Two 6902 ball bearings carry a track's top roller on a fixed, headed axle. Tightening the axle clamps both inner rings, and this piece sits between them so that the bearings aren't squeezed sideways.

- Axle shank 14.98 mm.
- Inner rings: bore 15, outside 19.2 mm. Only they may be touched. The seals around them lie 0.3 mm below the rings' faces.
- The outer rings sit in a hub whose two shoulders are 60.8 mm apart. One bearing rests on its shoulder; the other must stop 0.2 mm short of its own.
- The hub's bore between the bearings is 25 mm and turns around this piece.
- Clamping: 30 N·m on an M12 thread, about 12.5 kN.
- Sealed inside the roller. 600 a year.

The clamping force sets the wall. A precision tube in S355, 19 mm outside and 16 mm inside, has 71 mm² left at its chamfered ends. 12.5 kN puts 177 MPa there, half the yield.

The outside stays just under the inner ring's 19.2 mm, and it clears the turning hub by 3 mm. The 16 mm bore slides over the shank with 0.5 mm all round. Clamped that far off centre, the tube's chamfered end overhangs the ring by 0.2 mm, but the seal lies 0.3 mm deeper, so it doesn't rub, and the hub is still 2.5 mm away. The tube therefore needs no machining inside or out.

Only the length matters: 61 mm, which is the 60.8 mm between the shoulders plus the 0.2 mm gap. Both ends are faced on the lathe, since ends out of square would tilt the rings. A 0.2 mm chamfer takes the burr off the outer edges.

The model, in CadQuery:

```python
"""Roller spacer."""

import cadquery as cq

ROLLER_BEARING = (15, 19.2, 28, 7)
ROLLER_SEAT = 7
OUTER_SEAT = 82
ROLLER_SPACER = (19, 16)
SPACER_EDGE = 0.2
tube = ROLLER_SPACER
bearing = ROLLER_BEARING
seat = ROLLER_SEAT

sleeve = (
    cq.Workplane("XY")
    .circle(tube[0] / 2)
    .extrude(OUTER_SEAT - seat - 2 * bearing[3])
    .edges("%CIRCLE")
    .chamfer(SPACER_EDGE)
    .faces(">Z")
    .workplane()
    .hole(tube[1])
)

result = sleeve
```
